We need the joint at the foot of a drone's leg, where a 25 mm carbon leg tube meets a 16 mm carbon skid tube at right angles, 200 a year. The leg ends 16 mm above the skid's axis, and the skid runs through unbroken, with foam sleeves of 26 mm that start 100 mm each side of the leg and must touch the ground first. Landings bring 368 N up through the joint, both tubes must stay straight and never turn or pull out, and the joint lives in wet grass.

Glue carries the load well on carbon, but needs a close fit and something to hold the leg while it cures. So the tee has two bonded seats, and a pinch screw on the leg.

It is milled from 6061-T6, then anodised, because in wet grass carbon corrodes any bare aluminium that it touches. The glue helps to keep the two apart. The skid's barrel is 46 mm long and 21 mm across with a 16.2 mm bore. Its 10.5 mm radius stays 2.5 mm inside the foam's, so the foam lands first. The leg's neck is 30 mm across with a 25.2 mm bore, 36 mm deep. Both walls are 2.4 mm.

A pair of ears on one side takes an M3 screw near the neck's mouth. The 1.2 mm slit between them is cut with a 40 mm saw and goes through that side only, so the lower part of the neck stays a closed ring.

The neck tapers into the barrel along straight flanks, with 6.5 mm radii where the ears join.

The model, in FreeCAD:

```python
"""Tee."""

import math
import FreeCAD as App
import Part
from FreeCAD import Vector

CLEAR = {2.5: 2.9, 3: 3.4, 4: 4.5, 5: 5.5}
LEAD_IN = 0.3
LEG_SEAT_D = 25.2
TEE_D, TEE_L, TEE_NECK_D, TEE_H, TEE_FLOOR, TEE_EAR, TEE_EAR_END, TEE_EAR_HALF, TEE_BLEND = 21, 46, 30, 52, 16, (18, 46), 22, 5, 6.5
SKID_SEAT_D, SADDLE_HALF, SADDLE_TOP, TEE_SAW_D, TEE_SAW_AT = 16.2, TEE_NECK_D / 2 + 0.5, TEE_D / 2 + 0.5, 40, (31, 36)
SLIT, PINCH_SEAT_D = 1.2, 6
UP = (0, 0, 1)


def turned(angle, x, y=0.0):
    """The point (x, y), turned about the origin by an angle in degrees."""
    c, s = math.cos(math.radians(angle)), math.sin(math.radians(angle))
    return x * c - y * s, x * s + y * c


def boss(at, along, d, length):
    return Part.makeCylinder(d / 2, length, Vector(*at), Vector(*along))


def bore(part, at, along, d, depth):
    return part.cut(boss(at, along, d, depth)).removeSplitter()


def lead_in(part, at, d, size=LEAD_IN):
    """Chamfers the mouth of a bore or the end of a spigot."""
    rims = [e for e in part.Edges if isinstance(e.Curve, Part.Circle)]
    return part.makeChamfer(size, [rim for rim in rims if abs(2 * rim.Curve.Radius - d) < 0.01 and (rim.Curve.Center - Vector(*at)).Length < 0.01])


def tee_plan(bottom, top, saddle=False):
    """The tee along the leg: neck and pinch ears, and lower down the saddle on the skid's barrel."""
    height = top - bottom
    plan = Part.makeCylinder(TEE_NECK_D / 2, height, Vector(0, 0, bottom))
    plan = plan.fuse(Part.makeBox(TEE_EAR_END, 2 * TEE_EAR_HALF, height, Vector(0, -TEE_EAR_HALF, bottom)))
    if saddle:
        plan = plan.fuse(Part.makeBox(2 * SADDLE_TOP, 2 * SADDLE_HALF, height, Vector(-SADDLE_TOP, -SADDLE_HALF, bottom)))
    plan = plan.removeSplitter()
    corners = [e for e in plan.Edges if abs(math.hypot(e.CenterOfMass.x, e.CenterOfMass.y) - TEE_NECK_D / 2) < 0.01]
    return plan.makeFillet(TEE_BLEND, corners)


def tee_side():
    """The tee along the skid: the neck tapers into the barrel."""
    neck, ear = TEE_NECK_D / 2, TEE_EAR[1] - 4
    waist, root = (neck, TEE_FLOOR - 2), (neck, ear - TEE_EAR_END + neck)
    x, z = turned(math.degrees(math.atan2(waist[1], neck) - math.acos(TEE_D / 2 / math.hypot(*waist))), TEE_D / 2)
    y = -TEE_L / 2
    arc = Part.Arc(Vector(-x, y, z), Vector(0, y, -TEE_D / 2), Vector(x, y, z)).toShape()
    points = [(x, z), waist, root, (TEE_EAR_END, ear), (TEE_EAR_END, TEE_H), (x - 2 * neck, TEE_H), (x - 2 * neck, 2 * waist[1] - z), (-x, z)]
    outline = Part.makePolygon([Vector(px, y, pz) for px, pz in points])
    side = Part.Face(Part.Wire([arc] + outline.Edges)).extrude(Vector(0, TEE_L, 0))
    corners = [e for e in side.Edges for px, pz in (root, (TEE_EAR_END, ear)) if (e.CenterOfMass - Vector(px, 0, pz)).Length < 0.01]
    return side.makeFillet(TEE_BLEND, corners)


def tee_saw():
    """The saw cut through the ears, open at the top."""
    x, z = TEE_SAW_AT
    r, y, top = TEE_SAW_D / 2, -SLIT / 2, TEE_H + 5
    arc = Part.Arc(Vector(x - r, y, z), Vector(x, y, z - r), Vector(x + r, y, z)).toShape()
    outline = Part.makePolygon([Vector(x + r, y, z), Vector(x + r, y, top), Vector(x - r, y, top), Vector(x - r, y, z)])
    return Part.Face(Part.Wire([arc] + outline.Edges)).extrude(Vector(0, SLIT, 0))


tee = tee_plan(SADDLE_TOP, TEE_H)
tee = bore(tee, (0, 0, TEE_FLOOR), UP, LEG_SEAT_D, TEE_H)
tee = lead_in(tee, (0, 0, TEE_H), LEG_SEAT_D)
tee = tee.fuse(tee_plan(-SADDLE_TOP, SADDLE_TOP, saddle=True)).removeSplitter()
tee = tee.common(tee_side()).removeSplitter()
tee = tee.fuse(boss((0, -TEE_L / 2, 0), (0, 1, 0), TEE_D, TEE_L)).removeSplitter()
tee = bore(tee, (0, -TEE_L / 2, 0), (0, 1, 0), SKID_SEAT_D, TEE_L)
tee = lead_in(tee, (0, TEE_L / 2, 0), SKID_SEAT_D)
tee = tee.cut(tee_saw()).removeSplitter()
x, z = TEE_EAR
tee = bore(tee, (x, 0, z), (0, -1, 0), 3, TEE_NECK_D)
tee = bore(tee, (x, 0, z), (0, 1, 0), CLEAR[3], TEE_NECK_D)
tee = bore(tee, (x, TEE_EAR_HALF - 0.5, z), (0, 1, 0), PINCH_SEAT_D, TEE_NECK_D)

result = tee
Part.show(result)
```
